The steering link of a 1/16 car snaps onto this ball with a 4.5 mm plastic cup. The ball hangs under the end of a servo arm.

From the arm's flat seat, which is 3.1 mm across, the ball's centre is to lie 1.75 mm down. A 2 by 8 mm tapping screw, with a head 3.4 across, comes up from below along the ball's axis. It needs at least 4 mm of thread in the arm. The cup swings through 90° with every lock-to-lock turn and pushes sideways with up to 19 N.

The ball works in dust, without regular grease, and must not rust or wear the cup. We use one per servo, 200,000 a year.

A 4.5 mm sphere with two flats does the whole job. Cut to 3.5 mm long, it puts its centre 1.75 mm under the seat and leaves 8 - 3.5 = 4.5 mm of screw in the arm. The flats are 2.8 mm across, so the upper one lies fully on the 3.1 mm seat and the lower one still backs the screw's head.

The hole is 2.1 mm, so the thread passes freely and the head clamps the ball hard against the arm. The cup then turns on the sphere and doesn't loosen the screw.

Free-cutting brass suits an automatic lathe: the ball is drilled, turned and parted from bar in one set-up. Tumbling takes off the burrs that would cut the cup. Nickel plating gives a harder, smooth face for dry running in dust, and neither metal rusts.

The part in build123d (millimetres):

```python
"""Ball. The origin is its centre, 1.75 mm under the arm's seat; z points up along the screw."""

from build123d import *

BALL_D, BALL_L = 4.5, 3.5  # takes a 4.5 mm ball cup
TAP_CLEAR = 2.1

with BuildPart() as ball:
    Sphere(BALL_D / 2)
    Box(2 * BALL_D, 2 * BALL_D, BALL_L, mode=Mode.INTERSECT)
    Hole(TAP_CLEAR / 2)

result = ball.part
```
